Small fins stand out from a model rover's body and suggest cooling plates. This one is for the left side, where two stand one behind the other.

- It plugs into an upright slot in the body side, 6.5 mm high and 2 mm wide, through a wall 2 mm thick. To grip, the slot is cut 6.44 × 2.1 mm, with a nib 0.14 mm high on each of its four walls that crushes on the tab. Datum: the slot's lower end and the wall's outer face.
- A leg lies against the wall below; its top edge is 8 mm under the datum.
- The wall ends 10.5 mm above the datum, and the fin shouldn't rise past it.
- The face towards the nose must show ribs.
- A child may lift the whole rover by one fin: 1.2 N.
- No glue; indoor use.
- Two per rover, 60,000 a year.

A fin that is pushed into a slot can be a flat plate, here 2 mm plywood cut by laser. Its tab is as long as the wall is thick and ends flush inside.

The plate stands out 10.7 mm and reaches from 5.5 mm below the slot's lower end to 8 mm above it. That leaves 2.5 mm to the leg and as much to the top of the wall. The lower edge slopes up towards the tip. Lifted at the tip, the tab sees 1.2 × 10.7 = 13 N mm on a section 6.5 mm high, under 1 MPa. The grip matters more: the fin leans on the wall with its upper corner, 4.4 mm above the tab's middle, and draws at the tab with 13 / 4.4 = 3 N. The crushed nibs at the slot's two ends are 0.8 mm wide and bear on 1.7 mm of the tab's length, as its corners are eased by 0.3 mm: 0.8 × 1.7 = 1.36 mm² each. At 5 MPa and a friction of 0.3 they hold 2 × 6.8 × 0.3 = 4 N. Where tab and slot each stray 0.1 mm to the loose side, the nibs crush half as deep and bear half as wide. They then hold only 2 N, and a lift at the tip can draw the fin out: the need is missed. The nibs at the slot's ends must be 1.4 mm wide, which holds 2 × 0.7 × 1.7 × 5 × 0.3 = 3.6 N even then. Pressure and friction are estimates, so the first kits should be lifted by a fin, the loosest among them.

Separate ribs would be too fine to handle, so the laser engraves their outlines as grooves 0.3 mm wide and deep: three cross ribs and one upright, each 0.8 mm between the middles of its grooves, so that 0.5 mm stands. The engraving is on one face only, which makes this a left-hand piece.

The part in FreeCAD (millimetres):

```python
"""Side fin, lying flat with the face towards the nose up.

x runs outwards from the wall's outer face and y runs up the wall; the slot's lower end is at y = 50.5.
"""

import math
import FreeCAD as App
import Part
from FreeCAD import Vector

T = 2  # basswood ply
LEAD_IN = 0.3  # on the tab's corners
GROOVE = 0.3  # width and depth of the engraved lines
RIGHT_LEFT = (-1, 1)


def step(point, angle, along, across=0):
    """The point that lies so far along a direction, and so far to its left."""
    c, s = math.cos(math.radians(angle)), math.sin(math.radians(angle))
    return point[0] + along * c - across * s, point[1] + along * s + across * c


HALF = 24.5  # half the length of the rib lines, before the plate's outline trims them
FIN_TAB = (50.5, 57)
FIN_OUTLINE = [(0, 45.2), (5, 45), (10.7, 54), (10.7, 57), (5, 58.5), (0, 58.5)]
FIN_RIB, FIN_RIB_X, FIN_RIB_Z, FIN_RIB_PITCH, FIN_RIBS = 0.8, 4.9, 54.6, 4.3, 3


def outline(points):
    return Part.Face(Part.makePolygon([Vector(*p) for p in points + points[:1]]))


def tenon(xs, ys):
    """A tab with its corners eased; it starts inside its plate."""
    (x0, x1), (y0, y1), c = xs, ys, LEAD_IN
    points = [(x1 - c, y0), (x1, y0 + c), (x1, y1 - c), (x1 - c, y1),
              (x0 + c, y1), (x0, y1 - c), (x0, y0 + c), (x0 + c, y0)]
    return outline(points).extrude(Vector(0, 0, T))


def vents(at, angle, length, count, pitch):
    """A row of bars that lie along a direction, each to the left of the last."""
    half = length / 2
    return [Part.makeLine(*[Vector(*step(at, angle, s * half, k * pitch)) for s in RIGHT_LEFT])
            for k in range(count)]


def engrave(plate, lines):
    """Grooves in the upper face, with round ends."""
    grooves = []
    for line in lines:
        a, b = [v.Point + Vector(0, 0, T - GROOVE) for v in line.Vertexes]
        along = (b - a).normalize() * (GROOVE / 2)
        left = Vector(-along.y, along.x, 0)
        slot = Part.Wire([
            Part.makeLine(a - left, b - left),
            Part.Arc(b - left, b + along, b + left).toShape(),
            Part.makeLine(b + left, a + left),
            Part.Arc(a + left, a - along, a - left).toShape(),
        ])
        grooves.append(Part.Face(slot).extrude(Vector(0, 0, GROOVE)))
    return plate.cut(grooves).removeSplitter()


def fin_ribs():
    face = outline(FIN_OUTLINE)
    bars = vents((FIN_RIB_X + FIN_RIB / 2, FIN_RIB_Z), 90, 2 * HALF, 2, FIN_RIB)
    for k in range(FIN_RIBS):
        bars += vents((0, FIN_RIB_Z - k * FIN_RIB_PITCH - FIN_RIB / 2), 0, 2 * HALF, 2, FIN_RIB)
    return [bar.common(face).Edges[0] for bar in bars]


piece = outline(FIN_OUTLINE).extrude(Vector(0, 0, T))
piece = piece.makeFillet(0.4, [e for e in piece.Edges if e.BoundBox.ZLength > T / 2])
piece = piece.fuse(tenon((-T, 1), FIN_TAB)).removeSplitter()
piece = engrave(piece, fin_ribs())

result = piece
Part.show(result)
```
